This shelf at a robot's centre carries two motor-drive boards above and a floor camera below.

Datum: the shelf's underside at the robot's centre; x forward.

- Four posts, M4, at (±39, ±35).
- Boards: 80 × 70 mm, centred at y = ±76, on M3 supports at x ±36, y ±45 and ±107.
- Camera, 45 g: four M3 supports below, at (±14, ±14).
- Lead clips with M4 screws from above at (−36, 15), (29, 15) and (−29, −16.5). Two more screw in from the front at x = 54, y = ±35, 9 mm below the datum.
- Sprung motors rise to 4 mm below the datum where |y| exceeds 27 and |x| is under 35.
- Room in x: −58 to 68.
- A plug may be pushed in with 40 N at the outer supports.
- 1,000 a year.

Everything here mounts on one level except the two front clips, so a flat sheet with two folded tabs does it all. I laser-cut it from 2 mm 5052-H32, which folds without cracking.

The plate is 92 × 228 mm, enough for both boards end to end. The tabs are 26 mm wide and hang from the front edge, with their front face at x = 54 as the clips need.

The boards' outer supports overhang the posts by 72 mm. Pushing a plug in with 40 N gives 2,880 N mm, or 52 MPa across the post holes. The outer support sinks by about 2.3 mm, or 3 mm if one corner takes the whole push, so the deck stays off the motors.

That small gap also rules out nuts under the boards. Their standoffs are pressed into 4.2 mm holes instead. The clips get pressed M4 nuts in 5.4 mm holes, all away from the motors. The camera's supports and the posts are screwed through plain holes from above.

The nuts set the tabs' width. Each hole's centre is 7 mm from the tab's inner side edge, and a pressed M4 nut needs 6.9 mm, or the edge bulges and the nut grips less. Tabs 24 mm wide about the same centre would leave only 6 mm.

The part in CadQuery (millimetres):

```python
"""Deck. Two tabs hang from its front edge, for the clips of the wheel motors' leads."""

import cadquery as cq

THIN = 2
BATTERY_PORTS = {"can": (-26, 114)}
DECK_Z = 104
DECK_W = 92
DECK_L = 228
DECK_POSTS = [(x, y) for x in (-39, 39) for y in (-35, 35)]
CLIP_REACH = 8
CHARGE_BUNDLE, MOTOR_BUNDLE, SINGLE_BUNDLE = 13, 10, 3
CHARGE_CLIP_XS, CHARGE_Y = (-36, 29), 29.5
CAN_CLIP_X = -29
TAB_X, TAB_W, TAB_H, MOTOR_CLIP_Y, MOTOR_CLIP_Z = 54, 26, 16, 48, 95  # the width leaves 7 from each nut's centre to the tab's side edge
CAMERA_PITCH = 28
BOARD_MARGIN = 4
DRIVE_SIZE = (80, 70)
DRIVE_Y = 76
CLEAR = {3: 3.4, 4: 4.5, 5: 5.5, 6: 6.6}
CLINCH = {4: (5.4, 7.9), 5: (6.4, 8.7)}
STANDOFF_D = 4.2


def grid(a, b):
    return [(x, y) for x in (-a / 2, a / 2) for y in (-b / 2, b / 2)]


def shifted(points, by):
    return [(x + by[0], y + by[1]) for x, y in points]


def board_holes(size):
    return grid(size[0] - 2 * BOARD_MARGIN, size[1] - 2 * BOARD_MARGIN)


DECK_STANDOFFS = [p for y in (DRIVE_Y, -DRIVE_Y) for p in shifted(board_holes(DRIVE_SIZE), (0, y))]
CAMERA_HOLES = grid(CAMERA_PITCH, CAMERA_PITCH)
# the clips' screws: on the tabs as (y, z), on the plate as (x, y)
MOTOR_CLIPS = [(side * (MOTOR_CLIP_Y - MOTOR_BUNDLE / 2 - CLIP_REACH), MOTOR_CLIP_Z - DECK_Z) for side in (1, -1)]
CHARGE_CLIPS = [(x, CHARGE_Y - CHARGE_BUNDLE / 2 - CLIP_REACH) for x in CHARGE_CLIP_XS]
CAN_CLIP = (CAN_CLIP_X, BATTERY_PORTS["can"][0] + SINGLE_BUNDLE / 2 + CLIP_REACH)

deck = (
    cq.Workplane("XY")
    .box(DECK_W, DECK_L, THIN, centered=(True, True, False))
    .edges("|Z")
    .fillet(5)
    .faces(">Z")
    .workplane(origin=(0, 0, 0))
    .pushPoints(CAMERA_HOLES)
    .hole(CLEAR[3])
    .pushPoints(DECK_POSTS)
    .hole(CLEAR[4])
    .pushPoints(DECK_STANDOFFS)
    .hole(STANDOFF_D)
    .pushPoints(CHARGE_CLIPS + [CAN_CLIP])
    .hole(CLINCH[4][0])
)

# the tabs bend down with an inside radius of one thickness
bend_x = TAB_X - 2 * THIN
for side in (1, -1):
    tab = (
        cq.Workplane("XZ", origin=(0, side * (MOTOR_CLIP_Y - 7), 0))
        .moveTo(DECK_W / 2, 0)
        .lineTo(bend_x, 0)
        .tangentArcPoint((TAB_X - THIN, -THIN), relative=False)
        .lineTo(TAB_X - THIN, -TAB_H)
        .lineTo(TAB_X, -TAB_H)
        .lineTo(TAB_X, -THIN)
        .tangentArcPoint((bend_x, THIN), relative=False)
        .lineTo(DECK_W / 2, THIN)
        .close()
        .extrude(TAB_W / 2, both=True)
    )
    deck = deck.union(tab)

tab_holes = (
    cq.Workplane("YZ", origin=(TAB_X, 0, 0))
    .pushPoints(MOTOR_CLIPS)
    .circle(CLINCH[4][0] / 2)
    .extrude(-THIN)
)

result = deck.cut(tab_holes)
```
